- Base of a benchtop coater: carries the pump and power units and closes bottom, rear and lower front. 100 a year.
- Datum: x from mid-width, y back from the front nose, z up from the bench. Underside at z 15, on rubber feet.
- Side cheeks start at x ±241.3; M5 at x ±235.5, y 109 and 255.
- Front: nose at z 72; a 60° control panel starts 21 mm up the slope. A mains switch (19 × 12) sits below it at x 173.5.
- A plinth drops through the floor from x −225 to −17, back to y 32; M5 at x −235 and −7, y 46 and 82.
- Pump, 8.5 kg: M6 at x −25 and 135, y 158 and 228.
- M3 units: x 32/112, y 88; x 141.5/196.5, y 107; x −168/−132, y 200.
- Rear at y 300, cover above z 69. Centres (x, z): mains inlet (185, 43), argon (−190, 31.5), monitor (−218, 48), cable (−145, 40), exhaust (120, 42), drain (−55, 54.5), interlock (−85, 56).
- Must be earthed.

Floor, rear wall and lower front all run the full width, so one strip of 1.5 mm steel makes them with three bends. Laser cutting puts every opening in the flat blank, and a press brake folds it without dedicated tools. Powder coat follows, with the earth points masked.

The strip is 482 mm wide, which leaves 0.3 mm to each cheek. The rear wall stops at z 68.4, just under the cover. The front rises from the toe to the nose and turns back up the slope for 21 mm, enough for the mains switch.

The plinth's notch is 208.6 mm wide, 0.3 mm clear on each side. It leaves a strip only 15.7 mm wide at the left, which needs backing from the cheek. The four feet stand at x ±212, y 70 and 265, so the pump's mounts lie between them. Five holes take pressed-in earth studs.

CAD program (OpenSCAD, mm):

```openscad
// Chassis.

$fn = 96;

T = 1.5;      // sheet
BEND = 1.5;   // inside radius
SEAM = 0.3;   // gap between sheets
COAT = 0.2;   // room for two coats of powder
OPENING = 482.6;
DEPTH = 300;
FOOT_H = 15;
SLOPE = 60;
NOSE = [0, 72];
TOE = [29, FOOT_H];
HEEL = [DEPTH, FOOT_H];
KNEE = [DEPTH, 69];
FLOOR = FOOT_H + T;
SKIN = OPENING / 2 - SEAM;
CLEAR_3 = 3.4;
CLEAR_5 = 5.5;
CLEAR_6 = 6.6;
CLINCH_HOLE = 6.4;
RAIL_X = 235.5;
RAIL_HOLES = 146;
RAIL_UNDER = 182;
FEET = [for (x = [-212, 212], y = [70, 265]) [x, y]];
PANEL_LOW = 21;
MAINS = [173.5, 12];
MAINS_CUT = [19, 12];
AXIS_X = -121;
PLINTH_W = 208;
DECK = 86;
LEFT = AXIS_X - PLINTH_W / 2;
RIGHT = AXIS_X + PLINTH_W / 2;
NOTCH_Y = 33;
TAB_HOLES = [for (x = [LEFT - 10, RIGHT + 10], y = [46, 82]) [x, y]];
PUMP_AT = [55, 193];
MOUNT_H = 20;
PUMP_FEET = [160, 70];
OIL_X = -110;
DRAIN_Z = 18;
GROMMET = [120, 42];
GROMMET_D = 16;
HV_AT = [72, 88];
SUPPLY_AT = [169, 107];
RELAY_AT = [-150, 200];
UNIT_HOLES = [[HV_AT, 40], [SUPPLY_AT, 27.5], [RELAY_AT, 18]];  // two M3 each, so far from the middle
// rear wall, [x, z]
INLET_AT = [185, 43];
INLET_CUT = [32, 27.5];
ARGON_AT = [-190, 31.5];
CABLE_AT = [-145, 40];
MONITOR_AT = [-218, 48];
EARTH_AT = [[140, 268], [15, 280], [150, 46], [-212, 185], [-115, 258]];  // for inlet, cover, panel, baseplate and head
INTERLOCK_AT = [-85, 56];
INTERLOCK_HOLES = 22;
UNIT_SCREWS = [for (u = UNIT_HOLES, s = [-1, 1]) u[0] + [s * u[1], 0]];
MOUNTS = [for (i = [-1, 1], j = [-1, 1]) PUMP_AT + [i * PUMP_FEET[0], j * PUMP_FEET[1]] / 2];
RAILS = [for (i = [-1, 1], j = [-1, 1]) [i * RAIL_X, RAIL_UNDER + j * RAIL_HOLES / 2]];
eps = 0.01;

function way(a, b) = (b - a) / norm(b - a);
function left(v) = [-v[1], v[0]];
function heading(v) = atan2(v[1], v[0]);
function on_slope(v) = [v * cos(SLOPE), NOSE[1] + v * sin(SLOPE)];

// The left-hand bend at p, between the ways a and b, drawn at radius r about its centre.
function bend_arc(p, a, b, bend, r) =
    let (centre = p + (bend + T) * left(a + b) / (1 + a * b),
         from = heading(a) - 90,
         to = heading(b) - 90,
         steps = 24)
    [for (i = [0 : steps])
        let (t = from + (to - from) * i / steps)
        centre + r * [cos(t), sin(t)]];

// A bent strip: the points run along its outer face, and the metal lies to their left.
module folded(points, length, bend = BEND) {
    last = len(points) - 1;
    ways = [for (i = [0 : last - 1]) way(points[i], points[i + 1])];
    outer = [for (i = [1 : last - 1])
        each bend_arc(points[i], ways[i - 1], ways[i], bend, bend + T)];
    inner = [for (i = [1 : last - 1])
        each bend_arc(points[i], ways[i - 1], ways[i], bend, bend)];
    linear_extrude(length)
        polygon(concat(
            [points[0]], outer, [points[last]],
            [points[last] + T * left(ways[last - 1])],
            [for (i = [len(inner) - 1 : -1 : 0]) inner[i]],
            [points[0] + T * left(ways[0])]));
}

module block(x0, x1, y0, y1, z0, z1) {
    translate([x0, y0, z0])
        cube([x1 - x0, y1 - y0, z1 - z0]);
}

module holes(places, d) {
    for (p = places)
        translate(p) circle(d = d);
}

module rounded_rectangle(x, y, r) {
    offset(r = r) square([x - 2 * r, y - 2 * r], center = true);
}

module floor_holes() {
    holes(FEET, CLINCH_HOLE);
    holes(TAB_HOLES, CLEAR_5);
    holes(MOUNTS, CLEAR_6);
    holes(UNIT_SCREWS, CLEAR_3);
    holes(EARTH_AT, 4);
    holes(RAILS, CLEAR_5);
}

// mains, argon, monitor, head cable, exhaust, oil drain and interlock
module rear_holes() {
    translate(INLET_AT)
        rounded_rectangle(INLET_CUT[0] + COAT, INLET_CUT[1] + COAT, 1);
    holes([ARGON_AT, MONITOR_AT], 10.4);
    holes([CABLE_AT], 16.4);
    holes([GROMMET], GROMMET_D);
    holes([[PUMP_AT[0] + OIL_X, FLOOR + MOUNT_H + DRAIN_Z]], 17);
    holes([for (s = [-1, 1]) INTERLOCK_AT + [s * INTERLOCK_HOLES / 2, 0]], CLEAR_3);
}

module chassis() {
    difference() {
        translate([-SKIN, 0, 0])
            rotate([90, 0, 90])
                folded([on_slope(PANEL_LOW), NOSE, TOE, HEEL, [DEPTH, KNEE[1] - 2 * SEAM]], 2 * SKIN);

        block(LEFT - SEAM, RIGHT + SEAM, -T, NOTCH_Y, 0, 2 * DECK);

        // mains switch, in the sloping strip below the control panel
        translate([0, NOSE[0], NOSE[1]])
            rotate([SLOPE, 0, 0])
                translate([MAINS[0], MAINS[1], -T / 2])
                    cube([MAINS_CUT[0] + COAT, MAINS_CUT[1] + COAT, T + 2 * eps], center = true);

        translate([0, 0, FOOT_H - eps])
            linear_extrude(T + 2 * eps)
                floor_holes();

        translate([0, DEPTH + eps, 0])
            rotate([90, 0, 0])
                linear_extrude(T + 2 * eps)
                    rear_holes();
    }
}

chassis();
```
